- Base of a clamp that holds aluminium bars for milling. Two stand on one rail, and their fences must line up.
- Datum: middle of the rail carriage; x along the rail, y toward the fence.
- Below: the carriage, flange 70 mm across y, M8 holes 45 × 57 mm; a locking block, M8 at x ±28, y −66.
- Above: a fence 108 mm wide, M8 at x ±38 and 6 mm dowel holes at x ±22, all at y 125.4; two rests at x ±45.5, M6 at y 80 and −130.
- A jaw carriage slides over the top by 200 mm. Its guide, 11.9 mm wide and 40 long, is centred between y −245 and −45, and held from below by a 19 × 9.5 mm bar.
- An 8 mm ball pin sets the carriage, at x 24 and 64 mm behind the guide's centre. It grips 30 mm, 10 of them in the carriage.
- Jaw: 980 N, 44 mm above the top; stroke 50 mm.
- 300 a year.

Features on both faces and accurate holes make this a milled part, from 6061 flat bar: 108 × 467 × 24 mm.

- A 12 mm slot, 241 mm long, guides the jaw carriage. Its ends stop the 40 mm guide after 201 mm, at each end 0.5 mm beyond the outermost pin holes, which are 200 mm apart. A slot of 240 mm would stop it right at those holes, and if slightly short would keep the pin out there: its play is only 0.1 mm.
- A pocket 21 mm wide and 12 mm deep underneath takes the hold-down bar.
- Six pin holes stand 40 mm apart, less than the jaw's 50 mm stroke, so every bar width can be gripped. Each widens to 11 mm from 19.5 mm down, which gives the pin's balls room.
- The screws into rail carriage and locking block are counterbored, because the jaw carriage passes over them.
- Two dowels bear on the rail carriage's flange and two locate the fence, so both clamps take their line from the rail. The holes of the first two are blind, 12 mm deep from below; the dowels need 8. Through holes would cut 0.2 mm into the counterbores beside them.

The jaw bends the base with 980 × 56 mm = 55 N m. At the slot and the counterbores, the weakest place, that gives about 9 MPa.

The part in CadQuery (millimetres):

```python
"""Clamp base."""

import cadquery as cq


def both(*points):
    """Each point and its mirror image across the first coordinate."""
    return [(side * u, v) for side in (-1, 1) for u, v in points]


def moved(points, du, dv):
    return [(u + du, v + dv) for u, v in points]


PLATE_10 = 9.53
CLEAR = {3: 3.4, 4: 4.5, 5: 5.5, 6: 6.6, 8: 9, 10: 11, 12: 13.5, 14: 16}  # ISO 273 clearance holes
SINK = {4: (8, 5), 5: (10, 7), 6: (11, 7), 8: (14, 9), 10: (18, 11)}  # counterbores: diameter, depth
DOWEL = (6, 16)
BLOCK = {25: (36, 5.5, 70, 46, 84, 58, 45, 57, 8, 14), 20: (30, 4.6, 44, 44, 77.5, 50.5, 36, 32, 5, 6)}
BLOCK_ALONG, BLOCK_ACROSS = BLOCK[25][6:8]
REST = (15.875, 250, 19.05)
CLAMP_BASE_T = 24
CLAMP_W = 108
CLAMP_Y = (-325, 142)
FENCE_Y = 100
FENCE_T = 31.75
FENCE_HOLES = both((38, FENCE_Y + PLATE_10 + FENCE_T / 2))
FENCE_DOWELS, BLOCK_DOWELS = both((22, FENCE_HOLES[0][1])), both((20, (BLOCK[25][2] + DOWEL[0]) / 2))  # they put both fences in one line with the rail
REST_X, REST_HOLES = 45.5, [(0, y) for y in (-20, 20 - REST[1])]  # from the fence
CLAMP_OPENING = 250
CARRIAGE_TRAVEL = 200
JAW_T = 20
JAW_ROD = 19
JAW_FACING = (40, 20, 2)  # a rubber ring that grips an oily bar
CARRIAGE_FOOT = 10
CARRIAGE_Y = FENCE_Y - CLAMP_OPENING - JAW_FACING[2] - JAW_T - JAW_ROD  # the cylinder's seat, at the widest
SLOT_W, TONGUE = 12, (-74, -34, CLAMP_BASE_T / 2 + 0.1)  # from that seat
TONGUE_L, TONGUE_Y = TONGUE[1] - TONGUE[0], (TONGUE[0] + TONGUE[1]) / 2
SLOT_BAR = (19.05, 9.525)
INDEX_D = 8
INDEX_GRIP = 30
INDEX_AT = (24, -118)
INDEX_PITCH = 40
INDEX_HOLE = INDEX_D + 0.1
LOCK_Y = -73
LOCK_HOLES = both((28, 7))


def make_clamp_base():
    length, middle = TONGUE_L + CARRIAGE_TRAVEL + 1, (0, CARRIAGE_Y + TONGUE_Y + CARRIAGE_TRAVEL / 2)  # the slot's ends stop the carriage 0.5 beyond the outermost pin holes
    settings = [(INDEX_AT[0], CARRIAGE_Y + INDEX_AT[1] + y) for y in range(0, CARRIAGE_TRAVEL + 1, INDEX_PITCH)]
    top = cq.Workplane("XY")
    bottom = cq.Workplane("XY", origin=(0, 0, -CLAMP_BASE_T))

    bar_groove = (
        cq.Workplane("XY", origin=(*middle, -CLAMP_BASE_T))
        .box(SLOT_BAR[0] + 2, length + 10, CLAMP_BASE_T / 2, centered=(True, True, False))
        .edges("|Z").fillet(4.5)
    )
    base = (
        cq.Workplane("XY", origin=(0, sum(CLAMP_Y) / 2, -CLAMP_BASE_T))
        .box(CLAMP_W, CLAMP_Y[1] - CLAMP_Y[0], CLAMP_BASE_T, centered=(True, True, False))
        .edges("|Z").fillet(3)
        .copyWorkplane(top)
        .pushPoints([middle]).slot2D(length, SLOT_W, 90).cutBlind(-CLAMP_BASE_T)
        .cut(bar_groove)
    )
    # from the top
    base = (
        base.copyWorkplane(top)
        .pushPoints(settings).hole(INDEX_HOLE)
        .copyWorkplane(top)
        .rarray(BLOCK_ALONG, BLOCK_ACROSS, 2, 2).cboreHole(CLEAR[8], *SINK[8])
        .copyWorkplane(top)
        .pushPoints(moved(LOCK_HOLES, 0, LOCK_Y)).cboreHole(CLEAR[8], *SINK[8])
        .copyWorkplane(top)
        .pushPoints(FENCE_HOLES).hole(CLEAR[8])
        .copyWorkplane(top)
        .pushPoints(FENCE_DOWELS).hole(DOWEL[0])
        .copyWorkplane(top)
        .pushPoints(both(*moved(REST_HOLES, REST_X, FENCE_Y))).hole(CLEAR[6])
    )
    # from below
    return (
        base.copyWorkplane(bottom)
        .pushPoints(settings).circle((INDEX_D + 3) / 2)
        .cutBlind(CLAMP_BASE_T + CARRIAGE_FOOT - INDEX_GRIP + 0.5)  # room for the pin's balls
        .copyWorkplane(bottom)
        .pushPoints(BLOCK_DOWELS).circle(DOWEL[0] / 2)
        .cutBlind(12)  # blind, so that they end below the counterbores
    )


result = make_clamp_base()
```
